We need a corner joint for the frame of a desktop printer. It pulls two 5 mm aluminium plates together at a right angle, and sits in the inner corner between them.

- Each plate has one 5.5 mm clearance hole for the joint, 8 mm from the other plate's face.
- The two holes are 16 mm apart along the seam.
- Worst load: a jammed bed lift pushes down on the floor plate with 2,200 N at three points. One joint may have to carry 733 N along the face of a wall.

Plates must come apart again for service. The frame stays indoors and dry. There are 24 joints in a machine, so 9,600 a year.

At 9,600 a year this should be a cut length of bar with two holes. It is 16 mm square 6061-T6 bar, sawn 32 mm long, then drilled and tapped in a jig.

The plates' holes lie 8 mm from the corner, which puts them on the middle of a 16 mm bar. Along the bar they sit 8 mm either side of centre, so the two crossing M5 threads keep 11 mm of metal between them.

Both threads run right through, so a screw can enter from either side, and one part serves all 24 places.

An M5 x 16 screw through a 5 mm plate leaves 11 mm in the thread. Tightened to about 6 kN, with friction of 0.15, it holds 900 N along the plate, above the 733 N asked for.

The model, in OpenSCAD:

```openscad
// Joint block.

$fn = 96;

BLOCK = 16;
TAP = 5;
eps = 0.01;

module tap(d, depth) {
    cylinder(d = d, h = depth + 2 * eps, center = true);
}

difference() {
    cube([BLOCK, BLOCK, 2 * BLOCK], center = true);
    translate([0, 0, -8]) rotate([0, 90, 0]) tap(TAP, BLOCK);
    translate([0, 0, 8]) rotate([90, 0, 0]) tap(TAP, BLOCK);
}
```
